- Upright plate on a palletizer's carriage. It carries the outer bearing of the lift pinion's shaft, and a valve box.
- Datum: the shaft's axis, seen from the front.
- The deck's top lies 138.5 mm below it and reaches 449 mm to the right.
- A vertical guide plate meets the back between 281 and 305 mm to the right; its top is at +130 mm.
- The bearing has a two-bolt flange for M16, with bolts 78.5 mm above and below the axis. A sleeve of 60 mm diameter turns where the shaft passes through.
- Valve box, about 15 kg: four M8 screws at 184 and 394 mm to the right, at heights -82 and +38 mm.
- The bearing brings 8 kN, mostly downward, and up to 21 kN for moments.
- 30 a year, for dusty halls.

The bearing's force goes almost straight down into the deck, so the plate stands on it with its full foot, 505 mm long. I make it 20 mm thick: M16 bolts then have about 1.2 diameters of thread, and the plate stays stiff sideways.

Its top is level with the guide plate's, at 130 mm, so a weld can run up the whole joint. On the left it ends 56 mm from the axis, with the upper corner cut on a slant. At thirty a year, plasma cuts this outline from S235 plate without any tooling.

The 70 mm hole leaves 5 mm all round the turning sleeve. It doesn't locate the bearing; the bearing's own bolts do. For that reason the two M16 and four M8 threads are drilled and tapped after welding, when the far end of the shaft can be used to line them up. A hole tapped earlier would move as the welds shrink.

The part in build123d (millimetres):

```python
"""Front tower plate."""

from collections import namedtuple
from itertools import product as pairs
from build123d import *

def row(count, pitch, middle=0):
    return [middle + (k - (count - 1) / 2) * pitch for k in range(count)]


def grid(dx, dy, x=0, y=0):
    return list(pairs(row(2, dx, x), row(2, dy, y)))


Rail = namedtuple("Rail", "size width height waist pitch screw head sink top gap block_w block_l steel_l holes deep kn kg_m block_g")
RAIL_35 = Rail(35, 34, 29, 25, 80, 8, 14, 12, 55, 7.5, 70, 112, 80, 50, 12, 49.5, 6.3, 1450)  # ISO 12090 profile rails
OVAL_BOLTS = 157
BEAM_H = 300
POST_H = 2750
FRAME_TOP = POST_H + BEAM_H
THICK = 20
TEETH = 20
LIFT_MODULE = 5
LIFT_R = LIFT_MODULE * TEETH / 2
LIFT_RACK_H = 39
Y_SHIM = 1.5
SADDLE_T = 10
SADDLE_Z = FRAME_TOP + RAIL_35.top
BRIDGE_Z = SADDLE_Z + SADDLE_T
BRIDGE_TOP = BRIDGE_Z + BEAM_H
DECK_RIGHT = 290
DECK_Z = BRIDGE_TOP + RAIL_35.top + Y_SHIM
DECK_TOP = DECK_Z + THICK
MAST = 150
TOWER_TOP = 3760
TOWER_FRONT_LEFT = -215
Z_PINION_X, Z_PINION_Z = -MAST / 2 - LIFT_RACK_H + LIFT_MODULE - LIFT_R, 3630
LIFT_HOLE = 70
BOX_X = 130
BOX_Z = 3728
BOX_SCREWS = grid(210, 120, 0, -120)


def drill(d, places, depth=None):
    with Locations(*places):
        Hole(d / 2, depth)


def tower_outline(left, shoulder):
    """About the lift pinion's axis."""
    corners = [(left, DECK_TOP), (DECK_RIGHT, DECK_TOP), (DECK_RIGHT, TOWER_TOP), (shoulder, TOWER_TOP), (left, TOWER_TOP - 60)]
    return [(x - Z_PINION_X, z - Z_PINION_Z) for x, z in corners]


with BuildPart() as plate:
    with BuildSketch():
        Polygon(*tower_outline(TOWER_FRONT_LEFT, -90), align=None)
    extrude(amount=THICK)
    Hole(LIFT_HOLE / 2)
    drill(16, [(0, z) for z in row(2, OVAL_BOLTS)])
    drill(8, [(BOX_X + x - Z_PINION_X, BOX_Z + z - Z_PINION_Z) for x, z in BOX_SCREWS])

result = plate.part
```
